This pin joins a toothed sector on the thumb of a prosthetic hand to the link that moves the fingers. Distances are from the sector's front face.
- Sector: 4.76 mm thick, with a 4.00 mm hole in which the pin must stay fast. The pin goes in from the front, where 1 mm is free.
- Link: 2.28 mm thick, from 4.90 to 7.18, with a 4.00 mm eye. It swings on the pin at every grip.
- Switch striker: 1.90 mm thick, from 7.35 to 9.25, with a 4.00 mm eye. It is set by turning it on the pin and keeps the link from coming off.
- Pull from the link: 400 N at full grip, 1,500 N at overload.
- Half a million grips with a little grease.
- Yearly need: 600.

The pin stands out of the sector on one side only, so it bends. The middle of the link is 1.28 mm from the sector's back: 1,500 × 1.28 / 6.1 mm³ = 315 MPa in a 3.96 mm journal, which steel bears easily.

Wear decides the material. Full grip puts 400 / (3.96 × 2.28) = 44 MPa on the eye while it turns. I take 16MnCr5, case-hardened, with the journal ground.

The pin has two diameters. The seat is 4.02 mm, a press fit in the sector; the journal is 3.96, so link and striker run free. Both are ground in one set-up, to keep the journal in line with the hole. A head of 6 × 0.6 mm stops the pin at the sector's front face as it is pressed in. The far end finishes flush with the striker.

The model, in build123d:

```python
"""Link pin, along z. The sector's front face is at z = 4.8; link and striker lie further up."""

import math
from build123d import *

def polar(radius, angle, centre=(0, 0)):
    return centre[0] + radius * math.cos(math.radians(angle)), centre[1] + radius * math.sin(math.radians(angle))


def heading(a, b):
    return math.degrees(math.atan2(b[1] - a[1], b[0] - a[0]))


LEAD = 0.3  # lead-in chamfers
RUN = 0.04  # running clearance, off the shaft
PIN_GRIP = 0.02  # interference of the seat in the sector
END = 0.2  # chamfers at the pin's two ends
SECTOR_Y = 4.8
SECTOR_T = 4.76
LINK_PIN_D, LINK_EYE_D, LINK_PIN_HEAD_D, HEAD_T = 4, 4, 6, 0.6
STRIKER_Y = 12.15
STRIKER_T = 1.9


def closed(arcs):
    """A face bounded by arcs (start, middle, end), with straight lines between them."""
    edges = []
    for (start, middle, end), following in zip(arcs, arcs[1:] + arcs[:1]):
        if math.dist(start, end) > 1e-6:
            edges.append(Edge.make_three_point_arc(start, middle, end))
        if math.dist(end, following[0]) > 1e-6:
            edges.append(Edge.make_line(end, following[0]))
    return Face(Wire(edges))


def cornered(corners):
    """A polygon through (x, y) or (x, y, corner radius)."""
    arcs = []
    for before, (x, y, *radius), after in zip(corners[-1:] + corners, corners, corners[1:] + corners[:1]):
        radius, coming = sum(radius), heading(before, (x, y))
        turn = (heading((x, y), after) - coming + 180) % 360 - 180
        side = math.copysign(90, turn)
        centre = polar(radius, coming + side, polar(-radius * abs(math.tan(math.radians(turn / 2))), coming, (x, y)))
        arcs.append([polar(radius, coming - side + turn * part, centre) for part in (0, 0.5, 1)])
    return closed(arcs)


def stepped(start, *steps, lead=LEAD):
    """The profile (radius, z) of a shaft from start, through steps (diameter, end), chamfered at both ends."""
    points = [(0, start)]
    for diameter, end in steps:
        points += [(diameter / 2, points[-1][1]), (diameter / 2, end)]
    (first, _), (last, end) = points[1], points[-1]
    return [points[0], (first - lead, start), (first, start + lead), *points[2:-1], (last, end - lead), (last - lead, end), (0, end)]


def section(profile):
    """A turned piece's half section, to be revolved about z."""
    return Plane.XZ * cornered(profile)


LINK_PIN = stepped(SECTOR_Y - HEAD_T, (LINK_PIN_HEAD_D, SECTOR_Y), (LINK_PIN_D + PIN_GRIP, SECTOR_Y + SECTOR_T), (LINK_EYE_D - RUN, STRIKER_Y + STRIKER_T), lead=END)
profile = LINK_PIN

with BuildPart() as piece:
    revolve(section(profile), Axis.Z)

result = piece.part
```
